- In a lamp's shade hinge, a cheek turns under a wing nut. This part sits between them and must keep the cheek's motion from reaching the nut.
- Datum: the cheek's back, a flat of Ø17.3 with a Ø10 bore.
- A fixed post, Ø9.9, comes through the bore and ends 1.5 mm above the datum. It has two flats, 8 mm apart, down to 1 mm below the datum.
- A disc spring, Ø15 with a 6.2 mm bore, presses on top with 410 N through its outer edge. It must not rest on the post.
- The cheek drags at the part with about 0.55 N·m each time the shade is aimed.
- It is partly visible, indoors, and rubbed by bare brass.
- 3,000 a year.

The post's flats can take the drag, so a flat washer with a matching hole is enough. It has one outline and no bends, so I laser cut it from 304 stainless sheet and tumble it. It then needs no coating that the cheek would rub off.

The hole is Ø10.2 with flats 8.2 mm apart, 0.3 mm over the post's diameter and 0.2 mm over its flats. The outside is Ø17, just within the cheek's flat, and carries the spring's Ø15 edge on solid metal.

Thickness does two jobs. At 2 mm the washer engages 1.5 mm of the post's flats and stands 0.5 mm above the post. The spring therefore presses the washer onto the cheek and never bottoms on the post.

The model, in CadQuery:

```python
"""Keyed washer."""

import cadquery as cq

WASHER_PLAY = 0.2
POST_D = 10
POST_FLATS = 8
KEYED_D, KEYED_T = 17, 2  # washer on the post's flats, which keeps the cheek from turning the wing nut

post_hole = (
    cq.Workplane("XY")
    .circle((POST_D + WASHER_PLAY) / 2)
    .extrude(KEYED_T)
    .intersect(cq.Workplane("XY").rect(KEYED_D, POST_FLATS + WASHER_PLAY).extrude(KEYED_T))
)

result = cq.Workplane("XY").circle(KEYED_D / 2).extrude(KEYED_T).cut(post_hole)
```
